- Holds the socket where a 350 A welding cable plugs into a robot's turret.
- Datum: turning axis and floor; x backward, y right, z up, in mm.
- Turret face: y 68, looking right, with two M6 threads at x 44, z 350 and 374.
- Socket: M30 body, axis along x at y 135, z 362. Its flange bears at x 75, facing backward. A 4 mm wide key, standing 2 mm out of the body on its right side, must be held against the plug's locking twist.
- Behind the wall the socket takes a nut 36 mm across flats.
- Hand load: 200 N along the socket's axis.
- Spatter and dust; 400 a year.

The socket's seat stands square to the turret face, so one right-angle bend joins the two. The bracket is laser-cut from 5 mm mild steel, bent with a 5 mm inside radius and painted.

A push of 200 N acts 64.5 mm out from the middle of the mounting leg, which makes 12.9 N m. The weakest section runs through the two screw holes: 34.8 mm wide and 5 mm thick, with 145 mm³ of section modulus. It sees 89 MPa, well under the steel's 235 MPa.

The strip is 48 mm high, enough for the nut's 42 mm corners. The laser cuts the socket's hole with its key slot, so the sheet itself takes the locking twist and the nut can't work loose from it.

The model, in CadQuery:

```python
"""Current bracket."""

import math
import cadquery as cq

CLEARANCE = {3: 3.4, 4: 4.5, 5: 5.5, 6: 6.6, 8: 9, 10: 11, 12: 13.5}


def polar(r, angle, at=(0, 0)):
    return (at[0] + r * math.cos(math.radians(angle)), at[1] + r * math.sin(math.radians(angle)))


def grid(us, vs):
    return [(u, v) for u in us for v in vs]


CURRENT_FITTING, FITTING_KEY = 30, (4, 2)  # EN 60974-12, size 50-70; its key takes the twist that locks the plug


def panel_hole(d):
    return d + 0.3


def keyed_hole(workplane, d):
    """The outline of a round hole with a rounded key slot towards local +x."""
    r, side, top = panel_hole(d) / 2, FITTING_KEY[0] / 2 + 0.15, panel_hole(d) / 2 + FITTING_KEY[1]
    reach, corner = r + 0.52, 0.5
    root = math.sqrt(reach**2 - (side + corner) ** 2)
    # short flats join the round hole to the rounded roots of the slot
    flat = math.degrees(math.asin((side + corner) / reach) + math.acos((r + corner) / reach))
    upper, lower = (root, side + corner), (root, -side - corner)
    return (
        workplane.moveTo(*polar(r, flat))
        .threePointArc((-r, 0), polar(r, -flat))
        .lineTo(*polar(corner, 180 - flat, lower))
        .threePointArc(polar(corner, 135 - flat / 2, lower), (root, -side))
        .lineTo(top - corner, -side)
        .threePointArc(polar(corner, -45, (top - corner, corner - side)), (top, corner - side))
        .lineTo(top, side - corner)
        .threePointArc(polar(corner, 45, (top - corner, side - corner)), (top - corner, side))
        .lineTo(root, side)
        .threePointArc(polar(corner, 225 + flat / 2, upper), polar(corner, 180 + flat, upper))
        .close()
    )


DISC_BACK = 68
CURRENT_SPOTS = grid((44,), (350, 374))  # for the welding current's bracket
CURRENT_FROM, CURRENT_FACE, CURRENT_TO, CURRENT_LEVELS, CURRENT_T, CURRENT_BEND, CURRENT_SOCKET = 32, 75, 160, (338, 386), 5, 5, (135, 362)

inner_x, inner_y = CURRENT_FACE - CURRENT_T, DISC_BACK + CURRENT_T
bend_x, bend_y = inner_x - CURRENT_BEND, inner_y + CURRENT_BEND

bracket = (
    cq.Workplane("XY", origin=(0, 0, CURRENT_LEVELS[0]))
    .moveTo(CURRENT_FROM, DISC_BACK)
    .lineTo(bend_x, DISC_BACK)
    .tangentArcPoint((CURRENT_FACE, bend_y), relative=False)
    .lineTo(CURRENT_FACE, CURRENT_TO)
    .lineTo(inner_x, CURRENT_TO)
    .lineTo(inner_x, bend_y)
    .tangentArcPoint((bend_x, inner_y), relative=False)
    .lineTo(CURRENT_FROM, inner_y)
    .close()
    .extrude(CURRENT_LEVELS[1] - CURRENT_LEVELS[0])
)

window = keyed_hole(cq.Workplane("YZ", origin=(inner_x, *CURRENT_SOCKET)), CURRENT_FITTING).extrude(CURRENT_T)

result = (
    bracket.cut(window)
    .copyWorkplane(cq.Workplane("XZ", origin=(0, DISC_BACK, 0)))
    .pushPoints(CURRENT_SPOTS)
    .hole(CLEARANCE[6], CURRENT_T)
)
```
